Two small diaphragm pumps hang under the aluminium deck of a spraying drone. Their feet must not fret on the deck or let grit and spray in between. Design the layer that goes there.

- Pump foot: flat, 78 x 44 mm.
- Four M4 screws at ±32 and ±13 mm from the foot's centre.
- Round metal spacers, 7 mm outside and 2 mm long, sit on the screws and set the gap, so the screws stay tight.
- The pump weighs 0.39 kg and shakes while it runs.
- The pump is fitted from below, so loose spacers would fall out.
- Wet, with crop chemicals.
- 600 a year.

Spacers fix the gap at 2 mm, so the pad only has to fill it under some pressure. I take 2.5 mm sheet of closed-cell EPDM sponge: the screws squeeze it by 0.5 mm, a fifth, and then seat on metal. At about 0.05 MPa over 3270 mm² that takes some 160 N, or 40 N a screw. Solid EPDM would not do: it keeps its volume, so it would have to bulge about 3.5 mm all round, and the screws would bow foot and deck instead. If the screws bore on rubber alone, it would creep and they would work loose.

The outline is that of the foot, 78 x 44 mm with 4 mm corners, so no open edge is left to collect spray. The four holes are 6.8 mm for 7 mm spacers. The rubber grips them, and pad and spacers go up as one piece. At least 3.6 mm of rubber remains between a hole and the edge.

The spacers still pass some vibration to the deck. That is the price of tight screws. A steel-rule die cuts the pad in one stroke.

The model, in CadQuery:

```python
"""Pump pad."""

import cadquery as cq

PUMP_SCREWS = [(x, y) for x in (-32, 32) for y in (-2, 24)]
PUMP_PAD = (78, 44, 4)
PUMP_PAD_Y = 11
PUMP_PAD_T = 2.5
PUMP_SPACER = (4.3, 7, 2)           # the screws seat on these, with the pad squeezed by a fifth


def shifted(points, x=0, y=0):
    return [(a + x, b + y) for a, b in points]


width, length, corner_radius = PUMP_PAD

result = (
    cq.Workplane("XY")
    .box(width, length, PUMP_PAD_T, centered=(True, True, False))
    .edges("|Z")
    .fillet(corner_radius)
    .cut(
        cq.Workplane("XY")
        .pushPoints(shifted(PUMP_SCREWS, y=-PUMP_PAD_Y))
        .circle((PUMP_SPACER[1] - 0.2) / 2)
        .extrude(PUMP_PAD_T)
    )
)
```
